- Job: the spring of a bush that carries the rear of a car's drive train on a cross member and isolates vibration.
- Datum: centre of the outer sleeve, and the sleeve's front end.
- Outside: steel sleeve, 80 mm bore, 40 mm long, fixed to the drive train.
- Inside: aluminium core, fixed to the car, from 17 mm ahead of the datum to 43 mm behind it. Its section has shoulders 48 mm wide between heights -4 and +2, a roof rising to a 6 mm ridge at +17.5, and a 12 mm stem down to -16.5.
- Load: the sleeve presses down with 500 N at rest, plus road shocks.
- Free travel of at least 7 mm sideways and when the sleeve lifts, then a soft stop. Metal must never touch metal.
- From -40 to 80 °C, with road splash.
- 150,000 a year.

The load at rest should compress the rubber and not pull on its bond. Two legs therefore rise in a V from the core's sloping roof to the sleeve. Each is about 24 mm long and bonded over roughly 26 x 40 mm. The 500 N puts some 310 N along each leg, or 0.3 MPa.

Natural rubber suits a spring that works all the time at these temperatures. It is moulded and cured between core and sleeve, so both joints are bonds.

One void above the ridge and a large one around the stem and shoulders leave the core free to move. Below the stem the gap is 9.5 mm, and beside the shoulders at least 8.4 mm. Rubber on both sides of each gap makes the stop soft. The voids run straight through, so the mould's cores pull out along the axis, and their corners are rounded by 1.2 mm. A 1.2 mm skin covers the core ahead of the sleeve.

CAD program (CadQuery, mm):

```python
"""Mount rubber.

x and y are measured from the sleeve's centre, with y up. z points forward from the core's front end,
so the sleeve's front end, the brief's datum, is at z = -17.
"""

import cadquery as cq

EYE_D = 84
BUSH_Y = 17
BUSH_L = 40
SLEEVE_T = 2
CORE_L = 60
CORE_UP = 3.5
CORE = [(-24, -7.5), (-6, -7.5), (-6, -20), (6, -20), (6, -7.5), (24, -7.5), (24, -1.5), (3, 14), (-3, 14), (-24, -1.5)]
HALF_VOID = [(15, -28), (20, -32), (33, -15), (36, 4), (30, 21), (26, 3), (26, -6), (8, -6), (8, -18.5)]
VOIDS = [[(0, 20), (9, 37), (-9, 37)], HALF_VOID + [(-x, z) for x, z in reversed(HALF_VOID)]]


def rounded(corners, r, h0):
    outline = cq.Wire.makePolygon([cq.Vector(x, y, h0) for x, y in corners], close=True)
    outline = outline.fillet2D(r, outline.Vertices())
    return cq.Workplane("XY", origin=(0, 0, h0)).add(outline).toPending()


def core_section(h0):
    return rounded([(x, z + CORE_UP) for x, z in CORE], 1.5, h0)


rubber = (
    cq.Workplane("XY", origin=(0, 0, -BUSH_Y))
    .circle(EYE_D / 2 - SLEEVE_T)
    .extrude(-BUSH_L)
)
for corners in VOIDS:
    rubber = rubber.cut(rounded(corners, 1.2, -BUSH_Y - BUSH_L).extrude(BUSH_L))

rubber = rubber.union(core_section(-BUSH_Y).offset2D(1.2, "arc").extrude(BUSH_Y - 1.5))
rubber = rubber.cut(core_section(-CORE_L).extrude(CORE_L))

result = rubber
```
